The backrest frame of an outdoor power wheelchair needs its top closed. Two round posts, 25.4 mm outside and 594 mm apart between centres, end 250 mm above the seat rails; this part carries both on in the same plane and joins them. Measured up from the posts' ends, armrest hinge brackets wrap round it between 33 and 85 mm and need straight tube there. Two cushion straps, 70 mm either side of the middle, lie on its crossing, whose centre line is at 207 mm. With the seat fully back the rider's weight puts 690 N on the backrest; double it for jolts and take it all at the crossing. 800 a year are wanted.

One bent tube does the work of two uprights and a crossbar and leaves only two joints, both butt welds on the posts. I keep the posts' 25.4 mm outside diameter so that the line runs through, with a 2 mm wall.

At the joints each side sees 1,380 / 2 × 0.207 = 143 N m. The tube's section modulus is about 800 mm³, which gives 180 MPa, about half the yield of S355.

Both corners have a 100 mm centre-line radius, four times the tube's diameter, which a mandrel bender makes without flattening it much. With the crossing at 207 mm, the sides stay straight for 107 mm, so the hinge brackets sit wholly on straight tube. The ends are cut square. It is powder coated with the seat frame.

The model, in CadQuery:

```python
"""Back hoop."""

import cadquery as cq

TUBE_D = 25.4
TUBE_WALL = 2
SEAT_Y = 297
HOOP_H = 207
HOOP_R = 100

line = (
    cq.Workplane("XZ")
    .moveTo(-SEAT_Y, 0)
    .lineTo(-SEAT_Y, HOOP_H - HOOP_R)
    .tangentArcPoint((-SEAT_Y + HOOP_R, HOOP_H), relative=False)
    .lineTo(SEAT_Y - HOOP_R, HOOP_H)
    .tangentArcPoint((SEAT_Y, HOOP_H - HOOP_R), relative=False)
    .lineTo(SEAT_Y, 0)
    .wire()
)

tube = (
    cq.Workplane("XY", origin=(-SEAT_Y, 0, 0))
    .circle(TUBE_D / 2)
    .circle(TUBE_D / 2 - TUBE_WALL)
    .sweep(line)
)

result = tube
```
